Front corner of a machine cabinet, on the right as seen from the front, 1,630 mm high, between side wall and door opening. Zero: lower outer corner; x inward, y back, z up (mm).

- Side wall: 1.5 mm steel at x = 0, welded on.
- Frame face at y = 62, M5 threads at x = 164, z = 30, 622, 1,613.
- Door opening begins at x = 150. On that face: cover screws M5 at y 44, z 709 and 829; door buffers M4 at y 15, z 111 and 561; a 3 mm lock tongue at y 14 to 17, z 297, which swings in from an axis 28 mm away and reaches 37.
- On the front: switches in 22.3 mm holes at (84, 1,436) and (80, 1,342); leads through 22 mm at (24, 1,084); a console arm on four M6 at x 75 ± 15, z 1,158 ± 18, pulling with 125 N m through a 130 × 185 mm backing plate.
- Visible; 120 a year.

One long sheet can be front, door jamb and fastening flange at once. I laser-cut 1.5 mm DC01 with every hole and fold it three times: a 16 mm lap for welding inside the side wall, the 150 mm front, a 60 mm jamb and a 25 mm lip on the frame. The folds make a stiff channel. One seam shows from the front: the side wall's 1.5 mm edge beside the outer fold. White powder follows after welding.

Three 6.6 mm holes in the lip give the M5 screws room to align the cabinet. The console's 125 N m, spread by its backing plate, acts between the upper two, 990 mm apart, and loads them with about 126 N each.

Threads in 1.5 mm sheet would strip, so the jamb takes clinch nuts. The lock tongue enters up to √(37² − 28²) = 24 mm above or below its axis while it turns. The slot is therefore 70 mm high, and 7 mm wide for a 3 mm tongue. Only 0.2 mm of the play, less the powder, lies in front of the tongue, so that it holds the door against its buffers; the door may need a push into them to lock.

The part in build123d (millimetres):

```python
"""Right front pillar. Zero is the cabinet's lower outer corner. It is built with x inward and mirrored at the end, so the finished part lies at negative x."""

from build123d import *

X, Y, Z, ORIGIN = Vector(1, 0, 0), Vector(0, 1, 0), Vector(0, 0, 1), Vector()


def grid(xs, ys, zs):
    """All points with these coordinates; a single number stands for itself."""
    xs, ys, zs = (v if isinstance(v, (list, tuple)) else [v] for v in (xs, ys, zs))
    return [Vector(x, y, z) for x in xs for y in ys for z in zs]


def pair(half, middle=0):
    return (middle - half, middle + half)


def shifted(points, by):
    return [p + by for p in points]


SKIN = 1.52
TUBE = 60.325
HOOD_TUBE = 31.75
RELIEF = 4.5
CLEAR = {3: 3.4, 4: 4.5, 5: 5.5, 6: 6.6, 8: 9, 10: 11}
CLINCH_HOLE = {3: 4.2, 4: 5.4, 5: 6.4}
BUTTON_HOLE = 22.3  # IEC 60947-5-1
HALF_WIDTH, DEPTH, SKIRT, TOP = 515, 1300, 170, 1800
PILLAR = 150
PROUD = 15
GAP = 3
OPENING = HALF_WIDTH - PILLAR
SKIN_HEIGHT = TOP - SKIRT
JAMB_LIP, JAMB_X, PILLAR_LAP = 25, 351, 16
DOOR_HALF, DOOR_DEPTH = OPENING - GAP, 20
LOWER_DOOR_Z = (171, 850)
FASCIA_Z = (853, 1025)
REAR_DOOR_Z = (FASCIA_Z[0] + GAP, TOP - 2)
FASCIA_HEIGHT = FASCIA_Z[1] - FASCIA_Z[0]
FRAME_Y = (62, DEPTH - 62)
BED_Z, BED_THICK = 850, 15  # as ground on both sides
SEAT_THICK = 12.4
FRAME_TOP = BED_Z - BED_THICK - SEAT_THICK
RING_Z = (SKIRT + TUBE / 2, FRAME_TOP - TUBE / 2)
HOOD_Z = TOP - SKIN - HOOD_TUBE / 2
JAMB_Z = (*RING_Z, HOOD_Z)
ISOLATOR_AT, POWER_SWITCH_AT = (84, 1436), (80, 1342)
CONSOLE_LEADS_AT, GROMMET = (24, 1084), 22
DOOR_PIVOT = Vector(-DOOR_HALF + 10, 9, 0)
LOWER_HINGE_Z, REAR_HINGE_Z = (110, 560), (150, 800)
DOOR_HINGE_SCREWS = grid(-10, 40, pair(9))
LOWER_LOCK_Z = 337
LOCK_BARREL = -41
LOCK_REACH = 29
HINGE_SCREW_Y, LATCH_Y = DOOR_PIVOT.Y + DOOR_HINGE_SCREWS[0].Y - PROUD, LOCK_REACH + 3.3 - PROUD
FASCIA_SCREW_Y, FASCIA_SCREW_Z = 44, pair(60, FASCIA_HEIGHT / 2)
DOOR_SWITCH_AT, DOOR_SWITCH_SCREWS = Vector(250, 33, FASCIA_HEIGHT), grid(pair(16), 0, 0)
REAR_SWITCH_Y, REAR_SWITCH_Z = DOOR_SWITCH_AT.Y, 600
BUFFER = 20
DOOR_BUFFERS = grid(pair(190), DOOR_DEPTH + BUFFER / 2, FASCIA_HEIGHT)
ARM_AT = Vector(440, 0, 1328)
CLEVIS_SCREWS = grid(pair(15), 0, pair(18))
CUT = Mode.SUBTRACT
PLANES, AXES = {"x": Plane.YZ, "y": Plane.XZ, "z": Plane.XY}, {"x": X, "y": Y, "z": Z}


def at(point, way=Z, across=None):
    """A place whose z points along way and whose x points across."""
    if across is None:
        across = Y if abs(way.X) > 0.9 else X
    return Location(Plane(point, x_dir=across, z_dir=way))


def outline(*corners):
    """A polygon of corners (u, v), or (u, v, radius) where it is rounded."""
    with BuildSketch(mode=Mode.PRIVATE) as sketch:
        Polygon(*[c[:2] for c in corners], align=None)
        for u, v, *radius in corners:
            if radius and radius[0]:
                fillet(sketch.vertices().sort_by_distance((u, v, 0))[0], radius[0])
    return sketch.sketch


def slots(length, width, middles, turn=0):
    with BuildSketch(mode=Mode.PRIVATE) as sketch:
        with Locations(*middles):
            SlotOverall(length, width, rotation=turn)
    return sketch.sketch


def pad(sketch, axis, span, mode=Mode.ADD):
    """Extrudes a sketch along an axis; its u and v are the other two axes in their order."""
    extrude(Pos(AXES[axis] * min(span)) * (PLANES[axis] * sketch), abs(span[1] - span[0]), dir=AXES[axis], mode=mode)


def block(xs, ys, zs, mode=Mode.ADD, repeat=(ORIGIN,)):
    with Locations(*shifted(repeat, Vector(sum(xs), sum(ys), sum(zs)) / 2)):
        Box(*(abs(b - a) for a, b in (xs, ys, zs)), mode=mode)


def turned(profile, points=(ORIGIN,), way=Z, mode=Mode.ADD):
    """Revolves a closed profile of (diameter, height) or (diameter, height, radius) about way, at each point."""
    with BuildPart(mode=Mode.PRIVATE) as round_body:
        revolve(Plane.XZ * outline(*[(d / 2, *rest) for d, *rest in profile]), Axis.Z)
    with Locations(*[at(p, way) for p in points]):
        add(round_body.part, mode=mode)


def stepped(start, steps, points=(ORIGIN,), way=Z, bore=0, mode=Mode.ADD):
    """A round body from the height start through steps of (diameter, end height)."""
    heights = [start, *(end for _, end in steps)]
    corners = [(d, h) for (d, end), begin in zip(steps, heights) for h in (begin, end)]
    turned([(bore, start), *corners, (bore, heights[-1])], points, way, mode)


def rod(diameter, span, points=(ORIGIN,), way=Z, bore=0, mode=Mode.ADD):
    stepped(span[0], [(diameter, span[1])], points, way, bore, mode)


def drill(diameter, points, way, depth):
    """Holes into the face that looks along way."""
    rod(diameter, (-depth, 0), points, way, mode=CUT)


def folded(path, thickness, axis, span):
    """Sheet folded square along a path, with the metal on the path's right; the inside radius is one thickness."""
    points = [Vector(*p) for p in path]
    ways = [(b - a).normalized() for a, b in zip(points, points[1:])]
    near, far = [], []
    for point, before, after in zip(points, [ORIGIN, *ways], [*ways, ORIGIN]):
        turn = round(before.cross(after).Z)
        other = point + (before + after).cross(Z) * thickness
        near.append((point.X, point.Y, {0: 0, 1: 1, -1: 2}[turn] * thickness))
        far.append((other.X, other.Y, {0: 0, 1: 2, -1: 1}[turn] * thickness))
    pad(outline(*near, *reversed(far)), axis, span)


def on_pillar(spot):
    return Vector(spot[0], 0, spot[1])


def jamb_nuts(pillar):
    """For the fascia and for the hinges: of the front door on the left, of both rear doors on the right."""
    fascia = grid(PILLAR, FASCIA_SCREW_Y, [FASCIA_Z[0] + z - SKIRT for z in FASCIA_SCREW_Z])
    lower, upper = (grid(PILLAR, HINGE_SCREW_Y, [door_z[0] + z + p.Z - SKIRT for z in hinge_z for p in DOOR_HINGE_SCREWS])
                    for door_z, hinge_z in ((LOWER_DOOR_Z, LOWER_HINGE_Z), (REAR_DOOR_Z, REAR_HINGE_Z)))
    return {"Left front": fascia + lower, "Right front": fascia, "Left rear": [], "Right rear": lower + upper}[pillar]


def lock_side_nuts(pillar):
    """For the buffers that the doors shut against, level with their hinges, and for the rear door's switch."""
    lower, upper = (grid(PILLAR, DOOR_BUFFERS[0].Y - PROUD, [door_z[0] + z - SKIRT for z in hinge_z])
                    for door_z, hinge_z in ((LOWER_DOOR_Z, LOWER_HINGE_Z), (REAR_DOOR_Z, REAR_HINGE_Z)))
    switch = grid(PILLAR, REAR_SWITCH_Y - PROUD, [REAR_DOOR_Z[0] + REAR_SWITCH_Z + p.X - SKIRT for p in DOOR_SWITCH_SCREWS])
    return {"Right front": lower, "Left rear": lower + upper + switch}.get(pillar, [])


def latch_slot(z):
    pad(slots(70, 7, [(LATCH_Y, z + LOCK_BARREL - SKIRT)], 90), "x", (PILLAR - SKIN, PILLAR), CUT)


def pillar_channel():
    """A face, a lap under the side skin, and a door jamb that is screwed to the frame. Zero is the cabinet's corner; x and y point inward."""
    jamb = FRAME_Y[0] - SKIN
    folded([(PILLAR + JAMB_LIP, jamb), (PILLAR, jamb), (PILLAR, 0), (SKIN, 0), (SKIN, PILLAR_LAP)], SKIN, "z", (0, SKIN_HEIGHT - RELIEF))
    block((SKIN + RELIEF, PILLAR - RELIEF), (0, SKIN), (0, SKIN_HEIGHT))
    drill(CLEAR[6], grid(HALF_WIDTH - JAMB_X, jamb, [z - SKIRT for z in JAMB_Z]), -Y, SKIN)


with BuildPart() as pillar:
    pillar_channel()
    drill(BUTTON_HOLE, [on_pillar(ISOLATOR_AT), on_pillar(POWER_SWITCH_AT)], -Y, SKIN)
    drill(CLEAR[6], shifted(CLEVIS_SCREWS, Vector(HALF_WIDTH - ARM_AT.X, 0, ARM_AT.Z - SKIRT)), -Y, SKIN)
    drill(GROMMET, [on_pillar(CONSOLE_LEADS_AT)], -Y, SKIN)
    drill(CLINCH_HOLE[5], jamb_nuts("Right front"), X, SKIN)
    drill(CLINCH_HOLE[4], lock_side_nuts("Right front"), X, SKIN)
    latch_slot(LOWER_DOOR_Z[0] + LOWER_LOCK_Z)
    mirror(about=Plane.YZ, mode=Mode.REPLACE)

result = pillar.part
```
